Please design the arbor for a pair of gears that turn together between two brass plates. Heights are from the lower plate's inner face. The lower plate is 2 mm thick; the upper one begins at 15.0 and is 1.5 thick. Both have 2.5 mm reamed holes. Ends may stand out up to 3 mm beyond the plates.

The gears are already riveted to a brass collet with a 3.2 mm bore, 11.3 mm long, which must end up between 0.35 and 11.65. It goes on from one end and must stay there without adjustment. The gears put up to 27 N sideways on the arbor at 1.5 mm height, and 28 N mm of torque passes through the collet. We want 0.03 to 0.06 mm of running play and 0.1 to 0.3 mm end play.

Slow hand turning, indoors. 100 a year.

Free-cutting steel does here: with 27 N close to the lower plate, the pivots are hardly stressed. The arbor is sawn from rod, its pivots turned, and the fits ground.

Both pivots are 2.46 mm, for 0.04 mm of play, and stand 2 mm out of the plates with 0.2 mm chamfers. The shoulders are 14.8 mm apart, which leaves 0.2 mm end play.

The collet's height is fixed by a shoulder: the arbor steps up to 3.8 mm at 11.65, and the collet is pressed against it. Pressing along all 11.3 mm would take nearly four times the force of a short seat. So only the last 3 mm below the shoulder is 3.22 mm, 0.02 tight. The rest is 3.16 mm; it slides in freely and guides the collet straight before the press begins.

The model, in CadQuery:

```python
"""Idler arbor. It slides into its collet up to the seat, and is pressed home on its shoulder."""

import cadquery as cq

RUN = 0.04
END_PLAY = 0.2
EDGE = 0.2
SEAT_TIGHT, SEAT_L = 0.02, 3  # a wheel's collet is pressed on a short seat, up to a shoulder, with 1 kN at most
WHEEL_T = 1.5
LIP_SET = (7, 0.35)
LOWER_Z = 6
LOWER_T = 2
PILLAR_H = 15
FLOOR_Z = LOWER_Z + LOWER_T
MOON_WHEEL_Z = 17.8
IDLER_ARBOR_D = 3.8
IDLER_PIVOT_D = 2.5
PIVOT_Z = 4
IDLER_TOP = 26.5
IDLER_BORE, IDLER_SHOULDER = 3.2, MOON_WHEEL_Z + WHEEL_T + LIP_SET[1] - FLOOR_Z


def shank(d, z0, z1):
    """A round length on the piece's axis."""
    return cq.Workplane("XY", origin=(0, 0, z0)).circle(d / 2).extrude(z1 - z0)


arbor = (
    shank(IDLER_PIVOT_D - RUN, PIVOT_Z - FLOOR_Z, IDLER_TOP - FLOOR_Z)
    .faces("<Z or >Z")
    .edges()
    .chamfer(EDGE)
    .union(shank(IDLER_BORE - RUN, 0, IDLER_SHOULDER))
    .union(shank(IDLER_BORE + SEAT_TIGHT, IDLER_SHOULDER - SEAT_L, IDLER_SHOULDER))
    .union(shank(IDLER_ARBOR_D, IDLER_SHOULDER, PILLAR_H - END_PLAY))
)

result = arbor
```
